- The upright post of a robot arm, between a platform and the arm's turning base joint.
- Datum: the platform's top on the post's axis, z up.
- Below: a spigot 65.95 mm across and 30 high, with six M3 threads, evenly spaced, at z = 14. It need never come off again.
- Above: a joint housing 65.95 mm across reaches 75 mm down from z = 110.5, with six M3 threads 14 mm below that level. It must come out again. Its cap is 70 mm across.
- A motor 44 mm and a circuit board 50 mm across hang down through the middle.
- A cradle stands 53 mm behind the axis.
- Load: 211 N m of bending and 70 N m of twist.
- Rain, mud, knocks.
- 50 a year.

Bending and twist from any side call for a round tube, and the 70 mm cap sets its outside. I take drawn 6061 tube with a 2.5 mm wall, face it to 110.5 mm and bore both ends to 66 mm, which drawn tube doesn't hold closely enough for a fit. The bores are 31 mm deep below and 76 above, 1 mm more than what enters them. A narrow ring of the drawn bore stays between.

With 2 mm of wall left, 211 N m gives 30 MPa, and some three times that at the screw holes, against a yield of about 240.

Each end has six holes for countersunk M3 screws, whose heads finish flush. At the foot, epoxy carries the load and the screws only fix the angle. At the top, screws alone hold the housing, so the joint can be drawn for repair. The outside is painted.

CAD program (OpenSCAD, mm):

```openscad
// Column.

$fn = 96;

PLATFORM_Z = 338;
SHOULDER_Z = 523;
TUBE_D = 70;
TUBE_WALL = 2.5;
TUBE_BORE = 66;
COLUMN_SPIGOT_L = 30;
YOKE_L = 70;
RING_T = 4;
GAP = 0.5;
NOSE = RING_T + GAP;  // spigot of whatever a joint turns
TUBE_SCREW_Z = 14;  // radial screws in a roll housing

// The inside of the base joint, along z from the housing's output face
face = 44;  // of the hub, under the flexspline
cup = 21.5;  // from the flexspline's boss to the circular spline
spline_width = 6.5;
flange = face + cup + spline_width;

// Flat screws
screw_d = 3;
hole = 3.4;
grip = (TUBE_D - TUBE_BORE) / 2;
curved = 0.2;  // how far the holes run on where the faces are round

// length, and how deep each end is bored
length = SHOULDER_Z - YOKE_L - NOSE - PLATFORM_Z;
first = COLUMN_SPIGOT_L + 1;
last = flange + 4;
raw = TUBE_D - 2 * TUBE_WALL;
bore_chamfer = 0.4;

module tube() {
    rotate_extrude($fn = 192)
        polygon([
            [TUBE_BORE / 2 + bore_chamfer, 0],
            [TUBE_D / 2, 0],
            [TUBE_D / 2, length],
            [TUBE_BORE / 2 + bore_chamfer, length],
            [TUBE_BORE / 2, length - bore_chamfer],
            [TUBE_BORE / 2, length - last],
            [raw / 2, length - last - 0.5],
            [raw / 2, first + 0.5],
            [TUBE_BORE / 2, first],
            [TUBE_BORE / 2, bore_chamfer]
        ]);
}

// Clearance hole and countersink, z toward the head
module screw_clearance() {
    depth = (2.24 * screw_d - hole) / 2;
    rotate_extrude()
        polygon([
            [0, -curved],
            [hole / 2, -curved],
            [hole / 2, grip - depth],
            [hole / 2 + depth + 0.3, grip + 0.3],
            [0, grip + 0.3]
        ]);
}

module tube_screws(z, count = 6) {
    for (k = [0 : count - 1])
        rotate([0, 0, k * 360 / count])
            translate([TUBE_BORE / 2, 0, z])
                rotate([0, 90, 0])
                    screw_clearance();
}

difference() {
    tube();
    for (z = [TUBE_SCREW_Z, length - TUBE_SCREW_Z])
        tube_screws(z);
}
```
